Ballast plates stand in a stack on top of a welding positioner's column. The topmost one also has to lift the whole machine, about 900 kg, from two eyebolts.

Sizes are from the centre of the stack:

- Four M12 rods hold the stack down, at ±50 mm in depth and ±130 mm in width. They end 45 mm above this plate's underside, and each takes a 2.5 mm washer and a 14.4 mm nut.
- Two M16 eyebolts to DIN 580, at ±60 mm in width. The plates below have 20 mm holes there for the shank ends.
- A sheet cap, 196 x 436 mm inside, covers the stack.
- The plate counts as ballast and should weigh 11 to 14 kg.
- It is clamped face to face with its neighbour and must not settle.
- One per machine, 40 a year.

Weight and strength both come cheaply from plain S235 plate. At 188 x 428 x 20 mm it weighs about 12.4 kg and leaves about 4 mm to the cap all round. The rods would allow at most 28 mm of thickness under a full nut, so 20 mm fits well.

In the lift, each eyebolt pulls with 4.4 kN, 70 mm inside the line of the rods. That bends the plate with 309 Nm. Across the eyebolt's hole, 172 mm of width remains, and the stress is 309,000 / 11,467 = 27 MPa.

The eyebolts screw straight into the plate, which gives them 20 mm of thread. The rods pass through 15 mm holes, loose enough to drop a heavy plate over four rods at once.

Outline and holes are laser cut and the two threads tapped. I black the plate, because paint would creep under the clamping load and slacken the rods.

The part in OpenSCAD (millimetres):

```openscad
// Lifting plate. The top weight: with the cap off, its eyebolts lift the whole machine by the four tie rods.

$fn = 96;
eps = 0.01;

weight_size = [188, 428, 20];
eye_m = 16;
eyes = [[0, -60], [0, 60]];  // for two DIN 580 eyebolts of 700 kg each, over the machine's centre of gravity
tie_hole = 15;
tie_rods = corners_of(100, 260);

// Hole centres at the corners of a rectangle about the origin.
function corners_of(width, height) =
    [for (a = [-1, 1], b = [-1, 1]) [a * width / 2, b * height / 2]];

// A rectangle with round corners.
module window(size, radius) {
    offset(r = radius)
        square([size[0] - 2 * radius, size[1] - 2 * radius], center = true);
}

// Through holes at each point of a plate that stands on z = 0.
module holes(d, points, thickness) {
    for (p = points)
        translate([p[0], p[1], -eps])
            cylinder(d = d, h = thickness + 2 * eps);
}

t = weight_size[2];

difference() {
    linear_extrude(height = t)
        window(weight_size, 10);
    holes(tie_hole, tie_rods, t);
    holes(eye_m, eyes, t);
}
```
